This link makes a prosthetic fingertip curl as the knuckle closes. Datum: knuckle axis, finger straight, z along the finger, y toward the back of the hand.
- Fixed pin, 2 mm, in the knuckle housing: y 5, z 5.
- Moving pin, 2 mm, in the fingertip's root: y -5, z 50. That root turns on a 4 mm hinge pin at y 0, z 46.
- Both pins stand in slits 2 mm wide.
- The finger moves from 8 degrees back to 78 forward. Closed, the link lies over a worm's bush in the housing, at y -9.3, whose top is at z 5.2.
- Worst pull: 610 N, with the finger bent back.
- Play at the pins shows as a loose fingertip.
- 200 a year, two in each hand.

A straight link won't do. With the finger closed it would lie about 5 mm above the axis, right where the bush's top is at 5.2. So the link is cranked toward the back of the hand, with its knee at y 5, z 21.5, and hooks round the palm side of the hinge pin.

A crank under pull bends. It is cut by laser from hard 301 strip, 1.5 mm thick to run in the 2 mm slits, and stays flat. The knee stands 3.6 mm off the line of pull, so it is the widest place, 4.2 mm: 610 x 3.6 / 4.4 + 97 = about 600 MPa. The strip tapers to 2.8 mm. Where the taper ends, 6 mm from the fixed pin and 2 mm off the line, that gives 610 x 2 / 1.96 + 145 = about 770, against a yield of at least 965 for full hard strip.

The eyes are reamed to 2.03 mm, which keeps the fingertip's play small.

The model, in CadQuery:

```python
"""Finger link."""

import math
import cadquery as cq

FINGER_PITCH = 19
FINGERS = {  # knuckle axis x, y, z and the length of the first segment
    "index": (-1.5 * FINGER_PITCH, 21, 214, 46),
    "middle": (-0.5 * FINGER_PITCH, 24.5, 216, 52),
    "ring": (0.5 * FINGER_PITCH, 24.5, 213, 46),
    "little": (1.5 * FINGER_PITCH, 23.5, 212, 36),
}
ANCHOR, TIP_PIN = (5, 5), (-5, 4)  # the link's pins, from the knuckle axis and from the middle hinge
LINK_EYE_D = 2.03
EYE_R = 2.1
LINK_T = 1.5
LINK_W = 2.8
LINK_BEND_R = 6
LINK_HEEL, LINK_KNEE, LINK_HOOK = (5.7, 10), (5, 21.5), (-4.8, -4)
KNEE_R, TAPER_ENDS = 2.1, (1.3, 1)  # the taper runs from the knee toward these radii at heel and hook, and ends where it is down to the strip's width, LINK_W


def polar(r, angle):
    return r * math.cos(math.radians(angle)), r * math.sin(math.radians(angle))


def tangent(a, r, b, s):
    """Ends of the line that touches two circles, on the right of the way from the first to the second."""
    angle = math.degrees(math.atan2(b[1] - a[1], b[0] - a[0]) - math.acos((r - s) / math.dist(a, b)))
    return [tuple(c + v for c, v in zip(centre, polar(radius, angle))) for centre, radius in ((a, r), (b, s))]


def link_eyes(length):
    return ANCHOR, (TIP_PIN[0], length + TIP_PIN[1])


def link_body(length):
    """The crossed link that curls the tip. It is cranked round the worm's bush and the hinge pin, and is widest at its knee."""
    low, high = link_eyes(length)
    hook = (LINK_HOOK[0], length + LINK_HOOK[1])
    middle = cq.Wire.makePolygon(
        [cq.Vector(0, y, z) for y, z in (low, LINK_HEEL, LINK_KNEE, hook, high)]
    ).fillet(LINK_BEND_R)
    body = (
        cq.Workplane("YZ")
        .newObject(middle.offset2D(LINK_W / 2))
        .toPending()
        .extrude(LINK_T / 2, both=True)
    )
    eyes = cq.Workplane("YZ").pushPoints([low, high]).circle(EYE_R).extrude(LINK_T / 2, both=True)
    knee = cq.Workplane("YZ").center(*LINK_KNEE).circle(KNEE_R).extrude(LINK_T / 2, both=True)
    body = body.union(eyes).union(knee)
    for end, r in zip((LINK_HEEL, hook), TAPER_ENDS):
        taper = (
            cq.Workplane("YZ")
            .polyline([*tangent(LINK_KNEE, KNEE_R, end, r), *tangent(end, r, LINK_KNEE, KNEE_R)])
            .close()
            .extrude(LINK_T / 2, both=True)
        )
        body = body.union(taper)
    inner_corner = cq.selectors.NearestToPointSelector((0, LINK_KNEE[0] - KNEE_R, LINK_KNEE[1]))
    return body.edges("|X").edges(inner_corner).fillet(LINK_BEND_R)


length = FINGERS["index"][3]

pins = (
    cq.Workplane("YZ")
    .pushPoints(list(link_eyes(length)))
    .circle(LINK_EYE_D / 2)
    .extrude(LINK_T, both=True)
)
link = link_body(length).cut(pins)

result = link
```
